For service, the spindle of a pick-and-place head must come out without tools on its clamping part, which is what we need here. It screws on the sleeve's nose, 20 x 0.5 thread, and presses a flange, 19.3 across and 1.5 thick, against the nose's end face. From that face, a spline nut 15 mm across stands 4.5 out. A lock nut, 22.2 across, starts 12.8 back, and two 1.5 mm vent holes centred 12.3 back must stay open. A fixed plate begins 17 mm from the axis. The fixed housing's face is 14 back, and a screw head on it begins 14.7 from the axis and reaches to 11 back. A key pin, 2.5 across, lies in the nose's thread, centred 5 back, and the part must shut it in. The part turns at 600 rpm, so it should be light; it holds 94 N of thrust in test. Quantity: 300 a year.

Fingers tighten it, so I take as much diameter as is useful: 27.5 mm, which passes the plate with 3 mm to spare and the screw head with about 1. Twelve flutes, 0.7 deep and 13 long, give the grip. It is turned from 6061-T6 to keep its inertia low, fluted on the mill and anodised black.

Inside, about 10 mm of fine thread engages, far more than 94 N asks. It covers the key pin, and keeps the ring straight as it tightens. A relief of 20.4, 2 mm wide, ends the thread so that the shoulder reaches the flange. The front lip is 3 mm thick with a hole of 15.3 round the spline nut, and ends flush with it.

The rear mouth opens to 23.2. It overlaps the lock nut by 0.2 mm with 0.5 clear all round, and the vents breathe through that gap and the 1 mm left before the housing. From there a cone leads on to the thread.

CAD program (build123d, mm):

```python
"""Ribbed ring. Tightened by hand while the spindle is held. With it unscrewed and the key pin out, spline, spring and piston come out at the front as one.

z = 0 is its rear end, and z runs to the front: the nose's end face is at z = 13. Sizes that end in _AT count from the motor's face, 44 behind that end face.
"""

from build123d import *

NOSE_THREAD = 20
LOCK_D = 22.2
NOSE_AT = 44
NUT_D = 15
CARRIER_AT = 32
FLANGE_T = 1.5
CARRIER_SEAT_L = NOSE_AT - CARRIER_AT
CARRIER_L = CARRIER_SEAT_L + FLANGE_T
RING_AT, RING_L, RING_D, RING_EDGE = 31, 17.5, 27.5, 2
FLUTES, FLUTE_D, FLUTE_DEPTH, FLUTE_L = 12, 4, 0.7, 13
RING_SEAT_Z, RING_HOLE, RING_MOUTH_D, RING_MOUTH_L, RING_RELIEF_D, RING_RELIEF_W = CARRIER_AT + CARRIER_L - RING_AT, NUT_D + 0.3, LOCK_D + 1, 1, NOSE_THREAD + 0.4, 2
RING_OUT = [(RING_D - 2 * RING_EDGE, 0), (RING_D, RING_EDGE, RING_EDGE), (RING_D, RING_L - RING_EDGE), (RING_D - 2 * RING_EDGE, RING_L, RING_EDGE)]
RING_IN = [(RING_MOUTH_D, 0), (RING_MOUTH_D, RING_MOUTH_L), (NOSE_THREAD, RING_MOUTH_L + (RING_MOUTH_D - NOSE_THREAD) / 2), (NOSE_THREAD, RING_SEAT_Z - RING_RELIEF_W),
           (RING_RELIEF_D, RING_SEAT_Z - RING_RELIEF_W), (RING_RELIEF_D, RING_SEAT_Z), (RING_HOLE, RING_SEAT_Z), (RING_HOLE, RING_L)]


def half_section(outside, inside):
    """Half of a round piece's section, on the XZ plane."""
    with BuildSketch(Plane.XZ) as sketch:
        with BuildLine():
            points = [*outside, *reversed(inside)]
            for (d0, z0, *_), (d1, z1, *radius) in zip(points, [*points[1:], points[0]]):
                if radius:
                    RadiusArc((d0 / 2, z0), (d1 / 2, z1), -radius[0])
                else:
                    Line((d0 / 2, z0), (d1 / 2, z1))
        make_face()
    return sketch.sketch


with BuildPart() as part:
    revolve(half_section(RING_OUT, RING_IN), Axis.Z)
    with BuildSketch(Plane.XY.offset(RING_L)):
        with PolarLocations((RING_D + FLUTE_D) / 2 - FLUTE_DEPTH, FLUTES, 180 / FLUTES):
            Circle(FLUTE_D / 2)
    extrude(amount=-FLUTE_L, mode=Mode.SUBTRACT)

result = part.part
```
